One side wall of an underwater manipulator's box-shaped forearm. Datum: the yaw axis; x toward the wrist, z up from the centre plane. The wall may fill 45 to 60 mm from the arm's middle, on the left as one looks toward the wrist.

- Cover plates lie at z = ±48. Their M6 screws run 52.5 mm from the middle: below at x = 81, 134, 187, 240, above at 240 only.
- Wrist pivot: 20 mm pin at (292, 0). Its 54 mm flange has six M4 screws on a 20 mm radius.
- Pitch cylinder block: 12 mm pin at (62, −34), M6 threads at (54, −19) and (68, −19). It pushes 29 kN, half on this wall.
- Yaw cylinder block: x = 220 to 260, z = 2 to 48, reaching 48 mm from the middle, M6 threads at (253, 11) and (253, 28). Its barrel swings out through this wall between z = 1 and 47, forward to x = 199.

Sea water; 12 a year.

This wall must leave a way out for the yaw barrel and still join the pitch cylinder to the wrist. I mill it from 15 mm 6061-T6 plate and cut away everything above z = 0 back of x = 206, but for an 8 mm radius in the corner, which clears the barrel by at least 0.9 mm.

The 48 × 15 mm strip left below takes 14.5 kN: 20 MPa of pull. The pull acts 24 mm off the strip's middle, which adds 14.5 kN × 24 mm / 5,760 mm³ = 60 MPa. That is about a third of the yield, and somewhat more beside the covers' threads, before the cover plates help.

The yaw block sits in a recess 3 mm deep, so its thrust goes into a shoulder and not into two M6 screws. Screw heads for both blocks are sunk 5 mm. At 15 mm thick, the edges take the covers' M6 threads down the middle. Round the wrist pin the end has a 34 mm radius, 7 mm more than the flange.

The part in build123d (millimetres):

```python
"""Inner forearm side."""

import math
from build123d import *

def polar(radius, angle, centre=(0, 0)):
    return centre[0] + radius * math.cos(math.radians(angle)), centre[1] + radius * math.sin(math.radians(angle))


def ring(radius, count, start=0, centre=(0, 0)):
    return [polar(radius, start + 360 * k / count, centre) for k in range(count)]


def shifted(points, by):
    return [(p[0] + by[0], p[1] + by[1], *p[2:]) for p in points]


def at_z(z, points):
    return [(x, y, z) for x, y in points]


def rectangle(x0, x1, y0, y1, radius=0):
    return [(x0, y0, radius), (x1, y0, radius), (x1, y1, radius), (x0, y1, radius)]


Y = Vector(0, 1, 0)
Z = Vector(0, 0, 1)
PITCH = {3: 0.5, 4: 0.7, 5: 0.8, 6: 1, 8: 1.25, 10: 1.5, 12: 1.75, 14: 2, 16: 2, 20: 1.5, 24: 1.5, 36: 3, 80: 2}  # ISO 261, fine from M20
CLEAR = {3: 3.4, 4: 4.5, 5: 5.5, 6: 6.6, 8: 9, 10: 11, 12: 13.5, 16: 17.5}  # ISO 273, medium
CAP_HEAD = {3: (5.5, 2.5), 4: (7, 3), 5: (8.5, 4), 6: (10, 5), 8: (13, 6), 10: (16, 8), 12: (18, 10)}  # ISO 4762: head, key
DRILL_POINT = math.tan(math.radians(20))
LEAD_IN = 0.5
CUT = Mode.SUBTRACT
SMALL = dict(name="Small", rod_size="Small", side=46, bore=40, rod=16, thread=12, floor=23, barrel=151, gland=7, guide=False, spigot=14, piston=18, shut=183, stroke=96, speed=45, port_y=14,
             tail=16, tail_r=12, tail_pin=12, tail_bush=(14, 15), eye=16, eye_r=13, shank=22, pin=12, bush=(14, 15), screw=6, screw_l=14, screw_pitch=36, neck=17)
FOREARM_HALF, FOREARM_PLATE_T, FOREARM_SIDE_T, FOREARM_L = 60, 12, 15, 292
FOREARM_IN = FOREARM_HALF - FOREARM_PLATE_T
FOREARM_SCREWS_X, FOREARM_END, FOREARM_SIDE_START, FOREARM_NOTCH = range(81, 241, 53), 256, 46, 206
PITCH_TAIL_PIN = (62, -34)
PITCH_CLEVIS_SCREWS = [(54, -19), (68, -19)]
YAW_CLEVIS, YAW_CLEVIS_SCREWS, YAW_CLEVIS_SEAT = (220, 260, 2, FOREARM_IN), [(253, 11), (253, 28)], 3
PIVOT_PIN_D = 20
PIVOT_SCREWS = ring(20, 6)


def outline(corners, plane=Plane.XY):
    """A polygon; a corner's third number is its radius."""
    with BuildSketch(plane) as sketch:
        with BuildLine():
            Polyline(*[c[:2] for c in corners], close=True)
        make_face()
        for c in corners:
            if len(c) > 2 and c[2]:
                fillet(sketch.vertices().sort_by_distance((*c[:2], 0))[0], c[2])
    return sketch.sketch


def belt(circles, plane=Plane.XY):
    """Tangents and arcs anticlockwise round circles (x, y, radius); a negative radius is a hollow, 0 a corner."""
    runs = []
    for a, b in zip(circles, circles[1:] + circles[:1]):
        out = math.degrees(math.atan2(b[1] - a[1], b[0] - a[0]) - math.acos((a[2] - b[2]) / math.dist(a[:2], b[:2])))
        runs.append((polar(a[2], out, a), polar(b[2], out, b)))
    with BuildSketch(plane) as sketch:
        with BuildLine():
            for (start, end), (onward, _) in zip(runs, runs[1:] + runs[:1]):
                line = Line(start, end)
                if math.dist(end, onward) > 1e-6:
                    TangentArc(end, onward, tangent=line % 1)
        make_face()
    return sketch.sketch


def section(profile):
    """Half a section about Z from (radius, z); a third number is that corner's chamfer."""
    points = []
    for before, p, after in zip(profile[-1:] + profile[:-1], profile, profile[1:] + profile[:1]):
        if len(p) > 2:
            points += [tuple(p[i] + (q[i] - p[i]) * p[2] / math.dist(p[:2], q[:2]) for i in (0, 1)) for q in (before, after)]
        else:
            points.append(p)
    return outline(points, Plane.XZ)


def facing(point, way, x=None):
    """A place with its Z along way."""
    return Location(Plane(origin=point, x_dir=x, z_dir=way))


def holes(points, way, profile):
    """Holes of one profile (radius, depth) in a face that looks along way."""
    cutter = Solid.revolve(section([(0, -profile[0][1]), *[(r, -depth) for r, depth in profile]]).face(), 360, Axis.Z)
    with Locations(*[facing(p, way) for p in points]):
        add(cutter, mode=CUT)


def drill(points, way, d, depth, blind=False):
    holes(points, way, [(d / 2, 0), (d / 2, depth), (0, depth + blind * DRILL_POINT * d / 2)])


def tap_drill(d):
    return round(d - PITCH[d], 1)


def tap(points, way, d, depth):
    """Blind threads, drilled three pitches deeper. A through thread is drawn as a hole of its major diameter."""
    core, floor = tap_drill(d) / 2, depth + 3 * PITCH[d]
    holes(points, way, [(d / 2, 0), (d / 2, depth), (core, depth), (core, floor), (0, floor + DRILL_POINT * core)])


def ream(points, way, d, depth):
    holes(points, way, [(d / 2 + LEAD_IN, 0), (d / 2, LEAD_IN), (d / 2, depth), (0, depth)])


def counterbore(points, way, d, sunk, depth):
    holes(points, way, [(CAP_HEAD[d][0] / 2 + 0.5, 0), (CAP_HEAD[d][0] / 2 + 0.5, sunk), (CLEAR[d] / 2, sunk), (CLEAR[d] / 2, depth), (0, depth)])


def forearm_side(side):
    """A side of the forearm. Its x is the brief's x and its y the brief's z; the outer face, 60 mm from the arm's middle, lies at z = 0 and looks down for side = 1 (this wall), up for -1."""
    out = Z * -side
    with BuildPart() as plate:
        extrude(belt([(FOREARM_SIDE_START, -FOREARM_IN, 0), (FOREARM_END, -FOREARM_IN, 0), (FOREARM_L, 0, 34), (FOREARM_END, FOREARM_IN, 0), (FOREARM_SIDE_START, FOREARM_IN, 0)]), side * FOREARM_SIDE_T)
        ream([(FOREARM_L, 0, 0)], out, PIVOT_PIN_D, FOREARM_SIDE_T)
        ream([(*PITCH_TAIL_PIN, 0)], out, SMALL["tail_pin"], FOREARM_SIDE_T)
        extrude(outline(rectangle(YAW_CLEVIS[0] - 0.05, YAW_CLEVIS[1] + 0.05, YAW_CLEVIS[2] - 7, 70, 6.5), Plane.XY.offset(side * FOREARM_SIDE_T)), -side * YAW_CLEVIS_SEAT, mode=CUT)
        counterbore(at_z(0, PITCH_CLEVIS_SCREWS + YAW_CLEVIS_SCREWS), out, 6, 5, FOREARM_SIDE_T)
        tap([(x, -FOREARM_IN, side * FOREARM_SIDE_T / 2) for x in FOREARM_SCREWS_X], -Y, 6, 12)
        tap([(x, FOREARM_IN, side * FOREARM_SIDE_T / 2) for x in FOREARM_SCREWS_X], Y, 6, 11)
    return plate.part


with BuildPart() as plate:
    add(forearm_side(1))
    extrude(outline(rectangle(0, FOREARM_NOTCH, 0, 70, 8)), FOREARM_SIDE_T, mode=CUT)
    drill(at_z(0, shifted(PIVOT_SCREWS, (FOREARM_L, 0))), -Z, 4, FOREARM_SIDE_T)

result = plate.part
```
